- Holds a free wheel under a snake robot's pitch joint, and is removed for some gaits.
- Datum: joint axis at the ear's outer face, z = 0, outward positive.
- The ear has a flat 32.6 mm wide and eight holes on a 21 mm circle. The four at 45° are free for M2.5 screws. The four on the axes hold the ear; their 5 mm heads must stay reachable. A 7.6 mm screw head lies in the centre.
- Wheel axis: 56.5 mm below. Two flanged bearings, 4 x 8 x 3 mm, seat on faces at z = 6 and z = -4. These are 10 mm apart within 0.05 mm each way, as the wheel's end play is only 0.1 mm.
- A folding joint brings the inner side of the lower end onto the neighbouring shell; it must land before the wheel.
- At the tyre, 74 mm below the joint and at z = 9: 30 N upward and 30 N sideways.
- Indoors, 60 a year.

The sideways load bends the leg hardest just below the hub. There 30 N on a 58 mm lever, plus the wheel's offset, makes about 2.0 N m. A strap 3.5 mm thick and 25 mm wide at that point sees 39 MPa, well within aluminium 6061-T6.

The outline is laser cut from plate. Milling from both sides then forms strap, hub and foot, and the bearing seat is reamed.

The hub is 32 mm across and 4.5 mm thick. It has four 2.7 mm screw holes, four 5.4 mm holes that leave the ear's screws reachable, and a 13 mm centre hole.

The strap tapers from 29 to 14 mm. The foot is a 13 mm boss, 10 mm thick, which spreads the bearings. It stands 4 mm inward of the ear face and so lands first when the joint folds. The 7.99 mm seat grips both bearings.

CAD program (build123d, mm):

```python
"""Wheel leg. Its flat face lies on the ear. Four screws hold it; the ear's other four are reached through it."""

import math
from build123d import *

DISC_EDGE = 0.3
BOLT_CIRCLE = 21
BOLTS = 8
BOLT_HOLE = 2.7
BOLT_SINK = 5.4
LEG_L, LEG_T, LEG_HUB, LEG_FOOT, LEG_HOLE, STRAP_W, STRAP_T = 56.5, 4.5, 32, 14, 13, 29, 3.5
FOOT_BOSS, FOOT_OUT, FOOT_IN = 13, 6, 4  # when a limp joint folds, the inner boss lands on the neighbouring shell and the wheel stays 1 mm off
FOOT_T = FOOT_OUT + FOOT_IN  # it sets the wheel's end play, so both its faces are milled
FOOT_SEAT = 7.99
UP = (Align.CENTER, Align.CENTER, Align.MIN)
FLIP = Rot(180, 0, 0)

lean = math.asin((STRAP_W - LEG_FOOT) / 2 / LEG_L)
top, foot = [(d / 2 * math.cos(lean), y - d / 2 * math.sin(lean)) for d, y in ((STRAP_W, 0), (LEG_FOOT, -LEG_L))]
with BuildPart() as leg:
    with BuildSketch():
        with BuildLine():
            Polyline(foot, top, (-top[0], top[1]), (-foot[0], foot[1]))
            ThreePointArc((-foot[0], foot[1]), (0, -LEG_L - LEG_FOOT / 2), foot)
        make_face()
    extrude(amount=STRAP_T)
    Cylinder(LEG_HUB / 2, LEG_T, align=UP)
    with PolarLocations(BOLT_CIRCLE / 2, BOLTS // 2, 45):
        Hole(BOLT_HOLE / 2)
    with PolarLocations(BOLT_CIRCLE / 2, BOLTS // 2):
        Hole(BOLT_SINK / 2)
    Hole(LEG_HOLE / 2)
    with Locations((0, -LEG_L, -FOOT_IN)):
        Cylinder(FOOT_BOSS / 2, FOOT_T, align=UP)
        chamfer(leg.edges().sort_by(Axis.Z)[0], DISC_EDGE)
        Hole(FOOT_SEAT / 2)
        with Locations(Location(), Pos(0, 0, FOOT_T) * FLIP):
            Cone(FOOT_SEAT / 2 + DISC_EDGE, FOOT_SEAT / 2 - DISC_EDGE, 2 * DISC_EDGE, align=UP, mode=Mode.SUBTRACT)

result = leg.part
```
